The last pinion of a servo's gear train drives the output wheel at 3.5:1 and takes about 1.2 N·m at stall, at up to 158 rpm in grease. It turns on a standing pin of 1.995 mm between a shim at z = 0 and a bush face at z = 8.4. The output wheel, 10.9 mm away, has 42 teeth, module 0.4, shift -0.34 and a face from z = 0 to 5.0. A 3 mm thick wheel that brings in the torque is to be pressed on the upper end, and must stay above z = 5.0, where another gear passes below it. Play on the pin shows up directly at the output, so keep it small. Volume is 3,000 a year.

Forty-two teeth at 3.5:1 leaves 12 for the pinion, with a +0.6 shift to avoid undercut. Tooth force at stall is at most about 530 N (1.2 N·m / 2.26 mm, friction ignored), so it is 16MnCr5, case-hardened.

The working teeth are 5.25 mm long. They cover the output wheel's 5 mm face and hold the pressed wheel 0.25 mm above the gear passing below. Above them the same teeth are cut down to 5.5 mm for 3.1 mm and key that wheel; the step stops it. The stub is ground after hardening, because the press depends on its diameter. The last 0.1 mm stands proud of the wheel and takes the thrust. At 8.35 mm overall there is 0.05 mm end play.

The bore is reamed to 2.017 mm and plugged during hardening, since we can't grind one this small. That gives 0.022 mm play on the pin. The 1.13 mm wall under the tooth roots is thick enough for a pressed wheel.

The model, in FreeCAD:

```python
"""Third pinion, drawn upside down: the stub that takes the pressed wheel starts at z = 0, and the end that runs on the shim is at z = 8.35."""

import math
import FreeCAD as App
import Part
from FreeCAD import Vector

THIRD_PINION = (0.4, 12, 0.6, 6.04, 0.008)
PRESSURE_ANGLE = 20
THIRD_STUB_D = 5.5
THRUST_STEP, GEAR_LEAD, GEAR_EDGE = 0.1, 0.15, 0.1
THIRD_WHEEL_B = 3
THIRD_PINION_B = 5.25
THIRD_BORE = 2.017
THIRD_STUB_L = THRUST_STEP + THIRD_WHEEL_B


def polar(r, angle):
    return Vector(r * math.cos(angle), r * math.sin(angle), 0)


def root_d(gear):
    module, teeth, shift, *_ = gear
    return module * (teeth - 2.5 + 2 * shift)


def gear_outline(gear):
    """Involute teeth, the first on +X."""
    module, teeth, shift, full_d, thinning = gear
    alpha, pitch = math.radians(PRESSURE_ANGLE), 2 * math.pi / teeth
    base, root, tip = module * teeth / 2 * math.cos(alpha), root_d(gear) / 2, full_d / 2
    start = max(base, root)

    def half(r):
        roll = math.acos(min(base / r, 1))
        return (math.pi / 2 + 2 * shift * math.tan(alpha) - thinning / module) / teeth + math.tan(alpha) - alpha - math.tan(roll) + roll

    def flank_edges(at, side):
        """One side of a tooth, from the root to the tip."""
        edges = []
        if start > root:
            angle = at + side * half(start)
            edges.append(Part.LineSegment(polar(root, angle), polar(start, angle)).toShape())
        curve = Part.BSplineCurve()
        curve.interpolate([polar(r, at + side * half(r)) for r in flank])
        edges.append(curve.toShape())
        return edges

    flank = [start + (tip - start) * (k / 5) ** 1.5 for k in range(6)]
    edges = []
    for at in (k * pitch for k in range(teeth)):
        edges += flank_edges(at, -1)
        edges.append(Part.Arc(*(polar(tip, at + t * half(tip)) for t in (-1, 0, 1))).toShape())
        edges += reversed(flank_edges(at, 1))
        edges.append(Part.Arc(*(polar(root, at + t) for t in (half(start), pitch / 2, pitch - half(start)))).toShape())
    return Part.Face(Part.Wire(edges))


def pinion_teeth(gear, face, stub_d, stub_l):
    """Shortened teeth from z = 0, then the working teeth; the step between them stops the wheel."""
    teeth = gear_outline(gear).extrude(Vector(0, 0, stub_l + face))
    points = [(stub_d / 2 - GEAR_LEAD, 0), (stub_d, 0), (stub_d, stub_l), (stub_d / 2, stub_l), (stub_d / 2, GEAR_LEAD)]
    profile = Part.Face(Part.makePolygon([Vector(x, 0, z) for x, z in points + points[:1]]))
    # The seam of the ring lies in a gap between two teeth
    profile.rotate(Vector(0, 0, 0), Vector(0, 0, 1), 180 / gear[1])
    ring = profile.revolve(Vector(0, 0, 0), Vector(0, 0, 1), 360)
    return teeth.cut(ring)


gear = THIRD_PINION
face = THIRD_PINION_B
stub_d = THIRD_STUB_D
stub_l = THIRD_STUB_L
bore = THIRD_BORE

part = pinion_teeth(gear, face, stub_d, stub_l)
part = part.cut(Part.makeCylinder(bore / 2, stub_l + face + 2, Vector(0, 0, -1)))
rims = [e for e in part.Edges if isinstance(e.Curve, Part.Circle) and abs(e.Curve.Radius - bore / 2) < 1e-4]
part = part.makeChamfer(GEAR_EDGE, rims)

result = part
Part.show(result)
```
